We need the hinge that carries the top lid of a floor robot. Two are used per robot, 600,000 a year.

Take the pin's axis as datum. The pin is steel, 2 mm in diameter and 20 mm long, held at both ends beside a slot 14.6 mm wide. The ABS lid's flat underside lies 2.6 mm above the axis, and the lid begins 10 mm behind it. Its first 5 mm are bevelled below, 1 mm high at the edge, so that this edge swings clear. A fixed cover lies over the pin. Its underside is level with the lid's, it is 2 mm thick, and it ends 9.5 mm behind the axis. A screw holds it down 14.5 mm to each side of the hinge's middle.

A low fence under the lid leaves a place 14.2 mm wide that ends 40.1 mm behind the axis. The hinge joins the lid there for good. The closed lid lies on a fixed deck. The slot runs through this deck to 25 mm behind the axis, and the room below it is free to 17 mm under the axis. Behind the slot, a recess in the deck leaves 1.5 mm under the lid.

The lid must open 95 degrees and stop by itself. Someone may then push its free edge, 186 mm from the axis, with 5 N shared by both hinges. Use is indoors, by hand.

The pin is hidden under the fixed cover, so a straight arm would hit the cover's edge as the lid rises. The hinge is a gooseneck. From the pin an arm drops straight down, then a bow curves up to the lid. The edge's upper corner is 10.55 mm from the axis and the bow's inner radius is 11 mm, so it swings past with 0.4 mm to spare.

At 95 degrees the face of the arm meets the lower corner of that edge, which makes the stop without another part.

Each hinge takes 5 N x 186 mm / 2 = 465 N mm. The arm is 14 mm wide and 3.8 mm thick, which gives about 14 MPa. That is modest for PC-ABS, which is tough and welds to an ABS lid.

The foot thins to 1.2 mm and ends at 40 mm, inside the fence. The 2.15 mm bore turns freely on the pin. The profile runs through the whole width and only narrows from the middle to each side by 0.6 degrees of draft, 0.07 mm on each face, so it is injection moulded between two plates parted in the middle.

The part in FreeCAD (millimetres):

```python
"""Lid hinge. A gooseneck about its pin; it meets the fixed cover's edge between two screws when the lid is open.
The origin is on the pin's axis: x points behind it, y up and z along the pin."""

import math
import FreeCAD as App
import Part
from FreeCAD import Vector


def polar(radius, angle, about=(0, 0)):
    return about[0] + radius * math.cos(math.radians(angle)), about[1] + radius * math.sin(math.radians(angle))


WALL = 2
DRAFT = 0.6
TOP_Z = 80
DECK_Z = TOP_Z - WALL
LID_FRONT_X = -38
SEAM = 0.5
LID_PIVOT = (-48, 75.4)
LID_HINGE_W = 14
LID_FOOT = 40
LID_OPEN = 95
PIN_BORE = 2.15

high = LID_HINGE_W / 2
inset = high * math.tan(math.radians(DRAFT))


def prism(*corners):
    """A solid from z = 0 to high; its walls narrow by the draft. Corners are (x, y), counterclockwise."""
    start = [Vector(x, y, 0) for x, y in corners]
    end = []
    for a, b, c in zip(start[-1:] + start[:-1], start, start[1:] + start[:1]):
        u, v = (b - a).normalize(), (c - b).normalize()
        end.append(b + (v - u) * (inset / u.cross(v).z) + Vector(0, 0, high))
    return Part.makeLoft([Part.makePolygon(p + p[:1]) for p in (start, end)], True, True)


rise, edge, neck, thick = DECK_Z - LID_PIVOT[1], LID_FRONT_X - SEAM - LID_PIVOT[0], 11, 3.8
arm = math.degrees(math.atan2(rise, edge) - math.asin(thick / 2 / math.hypot(rise, edge))) - LID_OPEN
origin, axis = Vector(0, 0, 0), Vector(0, 0, 1)

# The bow is a conical ring between the arm's end and the top of the foot
ring = Part.makeCone(neck + thick, neck + thick - inset, high).cut(Part.makeCone(neck, neck + inset, high))
sector = prism((rise / math.tan(math.radians(arm - 9)), rise), polar(20, arm - 9), (20, -20), (20, rise))
bow = ring.rotated(origin, axis, 180).common(sector)

foot = prism((12, rise - thick), (18, rise - thick), (24, rise - 1.2), (LID_FOOT, rise - 1.2), (LID_FOOT, rise), (12, rise))

# The arm and the eye around the pin
stem = prism((0, -thick / 2), (neck + 1.5, -thick / 2), (neck + 1.5, thick / 2), (0, thick / 2))
stem = stem.fuse(Part.makeCone(4.8 / 2, 4.8 / 2 - inset, high)).rotated(origin, axis, arm)

half = stem.fuse([bow, foot]).removeSplitter()
hinge = half.fuse(half.mirror(origin, axis))
hinge = hinge.cut(Part.makeCylinder(PIN_BORE / 2, 2 * LID_HINGE_W, Vector(0, 0, -LID_HINGE_W)))

result = hinge.removeSplitter()
Part.show(result)
```
